A robot arm hangs from a ceiling by this one piece. From the centre of its top face, the ceiling steel sends four M12 bolts down at x ±115, y ±55 mm and two 10 mm dowels at x ±115, y 0, and it lies flat on that face. Below are two upright walls with inner faces at y ±80. Each has a ledge 20 mm below the ceiling, 224.1 mm wide, reaching out to y ±101.05 with R9 corners, its mouth in the wall's inner face rounded R9 too, and holding M8 threads 16 mm deep at x −100, 0 and 100, y ±91. Side plates close the ends at x ±147.5. The arm hangs with 800 N and rocks about x with up to 900 Nm, in a dry hall; 100 are needed a year.

The rocking moment decides the joints. Across 110 mm it pulls each M12 bolt with 900 / 0.110 / 2 = 4.1 kN, and across 182 mm each M8 screw with 900 / 0.182 / 3 = 1.6 kN, plus a little weight. Threads through 20 mm of 6061 take the bolts, so I mill the piece from plate and anodise it.

The body fills the room between the walls, and an ear on each side reaches to y ±101 and rests on the ledge. With 0.05 mm of play round the ears, they also place the walls. The M8 heads go into counterbores 8.5 mm deep, so that the top stays flat against the steel.

The middle carries little. A pocket of 180 × 124 mm, 14 mm deep from below, leaves a 6 mm floor and takes out about 0.84 kg.

CAD program (FreeCAD, mm):

```python
"""Mounting plate. X runs from side plate to side plate; z = 0 is the face on the ceiling."""

import FreeCAD as App
import Part
from FreeCAD import Vector

CLEARANCE = {3: 3.4, 4: 4.5, 5: 5.5, 6: 6.6, 8: 9, 10: 11, 12: 13.5}
COUNTERBORE = {6: (10.5, 6.5), 8: (14.5, 8.5), 10: (18, 10.5)}
LEAD_IN = 0.5


def grid(xs, ys):
    return [(x, y) for x in xs for y in ys]


def pair(half, middle=0):
    return middle - half, middle + half


BASE_HALF = 105
PLATE = 25
BASE_INNER = 147.5
WALL_INNER = BASE_HALF - PLATE
MOUNT_THICK, EAR_REACH, EAR_HALF, EAR_CORNER = 20, 101, 112, 9
MOUNT_SCREWS = grid((-100, 0, 100), pair(91))
MOUNT_THREADS, MOUNT_DOWELS = grid(pair(115), pair(55)), grid(pair(115), [0])
MOUNT_POCKET = (180, 124, 15, 14)


def upright(shape):
    """The edges parallel to Z."""
    return [e for e in shape.Edges if abs(e.tangentAt(e.FirstParameter).z) > 0.99]


def bored(places, diameter, depth, lead=0.0):
    """Cutters for a plain hole with a flat floor, or through."""
    bits = []
    for x, y in places:
        bits.append(Part.makeCylinder(diameter / 2, depth, Vector(x, y, -depth)))
        if lead:
            bits.append(Part.makeCone(diameter / 2, diameter / 2 + lead, lead, Vector(x, y, -lead)))
    return bits


def counterbored(places, m, depth):
    (head, sunk), hole = COUNTERBORE[m], CLEARANCE[m]
    return bored(places, hole, depth) + bored(places, head, sunk)


def mounting_plate_blank():
    """The plate with its ears, rounded at their roots and corners."""
    x, y = BASE_INNER - 0.1, WALL_INNER - 0.2
    quarter = [(x, y), (EAR_HALF, y), (EAR_HALF, EAR_REACH)]
    half = quarter + [(-a, b) for a, b in reversed(quarter)]
    points = [Vector(a, b, -MOUNT_THICK) for a, b in half + [(-a, -b) for a, b in half]]
    blank = Part.Face(Part.makePolygon(points + points[:1])).extrude(Vector(0, 0, MOUNT_THICK))
    corners = [e for e in upright(blank) if abs(abs(e.CenterOfMass.x) - EAR_HALF) < 0.01]
    return blank.makeFillet(EAR_CORNER, corners)


width, height, corner, deep = MOUNT_POCKET
pocket = Part.makeBox(width, height, deep, Vector(-width / 2, -height / 2, -MOUNT_THICK))
pocket = pocket.makeFillet(corner, upright(pocket))

plate = mounting_plate_blank()
plate = plate.cut(counterbored(MOUNT_SCREWS, 8, MOUNT_THICK))
plate = plate.cut(bored(MOUNT_THREADS, 12, MOUNT_THICK, LEAD_IN))
plate = plate.cut(bored(MOUNT_DOWELS, 10, MOUNT_THICK, LEAD_IN))
plate = plate.cut(pocket)

result = plate.removeSplitter()
Part.show(result)
```
